- Three of these join the two side rails of a treatment table's top frame and carry the padded board.
- Datum: the frame's middle. The rails' inner faces are 230 mm to each side; the rails are 50 mm high, and all top faces are flush.
- Board: lies on top, with M6 nuts 202 mm to each side. Its screws have 10.5 mm round heads and go in from below.
- Two of the three carry hangers below, 160 mm to each side. A hanger's end covers up to 55 mm along the table and 30 mm across, and pushes up with 2 kN.
- The one at the head end also takes a twist of 136 Nm from the load on the head section.
- One design for all three: 900 a year.

The head section's twist asks for a closed section, and the hangers for a wide underside. 60 x 30 x 2 box tube laid flat gives both: 60 mm takes the 55 mm hanger end.

Each hanger pushes 70 mm from the rail: 2 kN x 70 mm = 140 Nm, or about 42 MPa. The twist, shared by both ends, adds about 10 MPa of shear. So S235 is enough.

The board's screws must not squeeze the tube. The top wall has a 6.6 mm hole at each nut, and the bottom wall a 12 mm hole that lets the screw's head through. The screw then clamps the top wall only, and can be short.

The tube is sawn square to 460 mm, drilled in a jig and welded between the rails. All three have the same holes, so nobody can mix them up.

The model, in CadQuery:

```python
"""Cross member."""

import cadquery as cq

SIDES = (-1, 1)
POST_TUBE = (30, 50, 2, 4)
CROSS_TUBE = (60, 30, 2, 4)
M6 = 6.6
SCREW_ACCESS = 12
TOP_Y = 245
TOP_IN = TOP_Y - POST_TUBE[0] / 2
BODY_SCREW_Y = 202

w, h, wall, r = CROSS_TUBE
points = [(s * BODY_SCREW_Y, 0) for s in SIDES]

bore = (
    cq.Workplane("XY")
    .box(2 * TOP_IN, w - 2 * wall, h - 2 * wall)
    .edges("|X")
    .fillet(r - wall)
)

result = (
    cq.Workplane("XY")
    .box(2 * TOP_IN, w, h)
    .edges("|X")
    .fillet(r)
    .cut(bore)
    .faces(">Z")
    .workplane(origin=(0, 0, 0))
    .pushPoints(points)
    .hole(M6, 5)
    .faces("<Z")
    .workplane(origin=(0, 0, 0))
    .pushPoints(points)
    .hole(SCREW_ACCESS, 5)
)
```
